This drum winds the rope by which a 68 kg robot pulls itself up to a bar.

Requirements, with positions along the shaft from the middle between its bearings:
- rope 4 mm thick, pulling 727 N; 1,100 mm to haul, and three turns that never leave the drum;
- the lever of the rope must stay the same through the whole haul;
- the shaft is a 12.7 mm hexagon, and gives 16 N m;
- the bearings' inner faces lie at −33.3 and +33.3 mm;
- the room round the shaft is 35 mm in radius from −33 to +27 mm, and 25 mm beyond;
- the rope's end must be held safely, and be replaceable by hand.

Two are needed a year. It works indoors, a few seconds at a time.

The torque sets the size: 16 N m / 727 N = 22 mm to the rope's middle, so the barrel is 40 mm across. One turn takes π × 44 = 138 mm. The haul needs eight turns, and with three dead ones that makes eleven, or 44 mm of rope in a single layer. The lane is 50 mm wide. Flanges of 60 mm stand 6 mm above the layer, one and a half ropes.

It is a round part, so it is turned from 6061 bar, and the hexagon is broached to 12.8 mm. Bosses of 20 mm reach to 0.25 mm from each bearing and place the drum without clips.

The rope enters a 4.5 mm radial hole beside one flange, runs along a 5.5 mm hole inside the barrel and comes out through the other flange. There 9 mm are left beside the slim boss for a knot, which can be untied by hand.

The model, in CadQuery:

```python
"""Drum. Its flanges stand one and a half ropes above the layer."""

import math

import cadquery as cq

WALL = 3.2
PLATE = 6.35
HEX_BORE = 12.75
BEARING_W = 7.95
FLOAT = 0.5                                 # end play where nothing needs to be placed closely
DRUM_D = 40
DRUM_FLANGE = 60
DRUM_LANE = 50
DRUM_RIM = 3
WINCH_FRAME = 76.2
BOSS_D = 20
KNOT_ROOM = 9
KNOT_R, KNOT_HOLE, ROPE_HOLE, TURNED_HEX = 14, 5.5, 4.5, HEX_BORE + 0.05
WINCH_IN = WINCH_FRAME / 2 - WALL                       # a bearing stands in each side wall, close beside the drum
DRUM_HALF = WINCH_IN - (BEARING_W - PLATE) - FLOAT / 2
DRUM_BARREL = (DRUM_HALF - KNOT_ROOM - DRUM_RIM - DRUM_LANE, DRUM_HALF - KNOT_ROOM - DRUM_RIM)
FIRST_TURN = DRUM_BARREL[0] + ROPE_HOLE / 2

(z0, z1), r, rim = DRUM_BARREL, DRUM_D / 2, DRUM_FLANGE / 2

part = (
    cq.Workplane("XZ")
    .polyline([(0, z0 - DRUM_RIM), (rim, z0 - DRUM_RIM), (rim, z0), (r, z0), (r, z1), (rim, z1), (rim, z1 + DRUM_RIM), (0, z1 + DRUM_RIM)])
    .close()
    .revolve(360, (0, 0, 0), (0, 1, 0))
)
boss = cq.Workplane("XY").circle(BOSS_D / 2).extrude(DRUM_HALF, both=True)
hex_bore = cq.Workplane("XY").polygon(6, TURNED_HEX / math.cos(math.pi / 6)).extrude(DRUM_HALF, both=True)
knot_hole = cq.Workplane("XY").center(0, KNOT_R).circle(KNOT_HOLE / 2).extrude(DRUM_HALF, both=True)
rope_hole = cq.Workplane("XZ", origin=(0, r, FIRST_TURN)).circle(ROPE_HOLE / 2).extrude(r - KNOT_R)

part = part.union(boss).cut(hex_bore)
part = part.cut(knot_hole)        # the rope's end goes in, and is knotted outside
part = part.cut(rope_hole)

result = part
```
